Each removable wing of our cargo aircraft ends in a rib that meets the fuselage. Sizes are in mm: y aft from the leading edge, z up from the flat underside.

The section has a chord of 540 and is 74 thick at y = 216, under a 0.6 skin.

- Spar at y = 171: caps of 20 × 6 top and bottom, with a 2 mm web between.
- Sleeve of the main joiner, 37 across, at (146, 35). It presses with 320 N at 4 g.
- Rear joiner, 16 across, at (385, 30). It sets the wing's angle but must not fight the main joiner along the chord.
- Metal tongue, 28 × 6, at (338, 16), which holds the wing on.
- Electrical plug, 24 × 12, at (294, 32), on a loose lead. It must not touch.
- Hinge pin, 4 across, at (423, 28), drawn out here with pliers.

Two per aircraft, ten a year.

Everything that holds the wing passes through this rib, so I make it 6 mm birch plywood, cut by laser and varnished. The sleeve's 320 N then bears on 37 × 6 mm, or 1.4 MPa.

The outline lies 0.75 mm inside the section, for skin and glue, and stops at y = 520, before the wedge gets too thin for wood. Spar caps sit in notches 6 mm deep; the upper one deepens to 7.4 mm at its rear edge, because the section still rises there and the cap lies level. The web and rib each give up half the height between the caps and slot together.

The rear joiner's hole is 16.2 mm high but 18.2 mm long. Height fixes the angle, and 1 mm of float each way along the chord absorbs error between the two joiners. The plug's opening leaves 4 mm all round. A 14 mm hole lets plier tips round the hinge pin.

Three lightening windows keep a rim of about 7 mm. I leave the wood whole between y = 276 and 375, apart from the plug's and tongue's openings.

The model, in CadQuery:

```python
"""Root rib. x runs aft from the leading edge (the brief's y), y up from the flat underside (its z), z through the thickness."""

import math
import cadquery as cq

PLY = 6
RIB_T = 2
SKIN = 0.6
GLUE = 0.15  # bond line
SLOT_PLAY = 0.2
CHORD = 540
EDGE_T = 1.4
FLAT_FROM = 64
WING_ARCS = [(300, 8.5), (50, 14), (11, 113), (60, 14), (200, 18), (650, 16.5), (1400, 4)]  # radius, angle
ARC_LAND = 1  # flat between two rolled arcs
REFLEX, REFLEX_R = 15.5, 90  # the underside turns up to the trailing edge, so that the small tail can trim the wing
BACK_SLOPE = sum(angle for _, angle in WING_ARCS) - 180
WEDGE = BACK_SLOPE + REFLEX
SPAR_Y, CAP_W, CAP_T = 171, 20, 6
JOINER_AT = (146, 35)
JOINER_D = 35
SLEEVE_OVER = 2
SLEEVE_PLAY = 0.2
REAR_JOINER_AT = (385, 30)
REAR_JOINER_D = 16
REAR_JOINER_FLOAT = 1
TONGUE_AT = (338, 16)
TONGUE = (28, 6)
WING_PLUG_AT, WING_PLUG, WING_PLUG_ROOM = (294, 32), (24, 12), 4  # the plug hangs on a slack lead, clear of the root rib
RIB_END = 520
RIB_RIM = 8
RIB_WINDOWS = [(38, 114), (190, 266), (436, 476)]
HINGE_Y, PIN_GRIP = 423, 14  # one loose pin a wing, drawn out at the root with pliers


def heading_of(degrees):
    return cq.Vector(math.cos(math.radians(degrees)), math.sin(math.radians(degrees)))


def strip_side(start, heading, steps, inset=0.0):
    """Lines and arcs of a strip that turns right. A step is a length, or (radius, angle); inset is measured inward."""
    point = cq.Vector(start) + heading_of(heading - 90) * inset
    side = cq.Workplane("XY").moveTo(point.x, point.y)
    for step in steps:
        if isinstance(step, tuple):
            radius, angle = step[0] - inset, step[1]
            centre = point + heading_of(heading - 90) * radius
            middle, end = [centre + heading_of(heading + 90 - angle * part) * radius for part in (0.5, 1)]
            side = side.threePointArc(middle, end)
            heading -= angle
        else:
            end = point + heading_of(heading) * step
            side = side.lineTo(end.x, end.y)
        point = end
    return side


WING_NOSE = [step for arc in WING_ARCS for step in (arc, ARC_LAND)][:-1]
WING_CREST = strip_side((FLAT_FROM, 0), 180, WING_NOSE).val().endPoint()
EDGE_UNDER = cq.Vector(CHORD, WING_CREST.y - (CHORD - WING_CREST.x) * math.tan(math.radians(BACK_SLOPE)) - EDGE_T)
WEDGE_TIP = EDGE_UNDER + heading_of(REFLEX) * (EDGE_T * math.cos(math.radians(BACK_SLOPE)) / math.sin(math.radians(WEDGE)))
WEDGE_AXIS = heading_of(REFLEX - WEDGE / 2)
KNEE = cq.Vector(CHORD - EDGE_UNDER.y / math.tan(math.radians(REFLEX)), 0)
KNEE_RUN = REFLEX_R * math.tan(math.radians(REFLEX / 2))
HINGE_FROM_TIP = (WEDGE_TIP.x - HINGE_Y) / WEDGE_AXIS.x
HINGE_Z = WEDGE_TIP.y - HINGE_FROM_TIP * WEDGE_AXIS.y


def wing_path(end=CHORD):
    """From the underside at end, round the nose and back to end."""
    under, over = [(WEDGE_TIP.x - end) / math.cos(math.radians(slope)) for slope in (REFLEX, BACK_SLOPE)]
    rise, back = (WEDGE_TIP - KNEE).Length - KNEE_RUN - under, (WEDGE_TIP - WING_CREST).Length - over
    return WEDGE_TIP - heading_of(REFLEX) * under, 180 + REFLEX, [rise, (REFLEX_R, REFLEX), KNEE.x - KNEE_RUN - FLAT_FROM, *WING_NOSE, back]


WING_FACE = cq.Face.makeFromWires(strip_side(*wing_path()).close().val())


def wing_height(y):
    """Height of the wing's upper surface above its flat underside."""
    upright = cq.Edge.makeLine(cq.Vector(y, -1), cq.Vector(y, CHORD))
    return max(vertex.Y for vertex in WING_FACE.intersect(upright).Vertices())


RIB_INSET = SKIN + GLUE
CAP_TOP = min(wing_height(SPAR_Y + way * CAP_W / 2) for way in (-1, 1)) - RIB_INSET
WEB_BOTTOM, WEB_H = RIB_INSET + CAP_T, CAP_TOP - RIB_INSET - 2 * CAP_T


def rib_window(start, end):
    under = [(y, RIB_RIM + 3 * (y < FLAT_FROM) + max(y - KNEE.x, 0) * math.tan(math.radians(REFLEX))) for y in (start, end)]
    over = [(y, wing_height(y) - RIB_RIM) for y in (end, start)]
    return (
        cq.Workplane("XY")
        .polyline(under + over)
        .close()
        .extrude(PLY)
        .edges("|Z")
        .fillet(min(8, (over[0][1] - under[1][1]) / 3))
    )


# A wing rib with its notches for the spar and its holes for the sleeve and the hinge pin.
rib = (
    strip_side(*wing_path(RIB_END), RIB_INSET)
    .close()
    .extrude(PLY)
    .pushPoints([(SPAR_Y, WEB_BOTTOM - CAP_T), (SPAR_Y, CAP_TOP)])
    .rect(CAP_W + SLOT_PLAY, 2 * CAP_T)
    .cutBlind(PLY)
    .pushPoints([(SPAR_Y, WEB_BOTTOM + WEB_H)])
    .rect(RIB_T + SLOT_PLAY, WEB_H)
    .cutBlind(PLY)
    .pushPoints([JOINER_AT])
    .circle((JOINER_D + SLEEVE_OVER) / 2 + GLUE)
    .cutBlind(PLY)
)
for window in RIB_WINDOWS:
    rib = rib.cut(rib_window(*window))

result = (
    rib.pushPoints([WING_PLUG_AT])
    .rect(*WING_PLUG)
    .offset2D(WING_PLUG_ROOM)
    .cutBlind(PLY)
    .pushPoints([TONGUE_AT])
    .rect(TONGUE[0] + SLOT_PLAY, TONGUE[1] + SLOT_PLAY)
    .cutBlind(PLY)
    .pushPoints([REAR_JOINER_AT])
    .slot2D(2 * REAR_JOINER_FLOAT + REAR_JOINER_D + SLEEVE_PLAY, REAR_JOINER_D + SLEEVE_PLAY)
    .cutBlind(PLY)
    .pushPoints([(HINGE_Y, HINGE_Z)])
    .circle(PIN_GRIP / 2)
    .cutBlind(PLY)
)
```
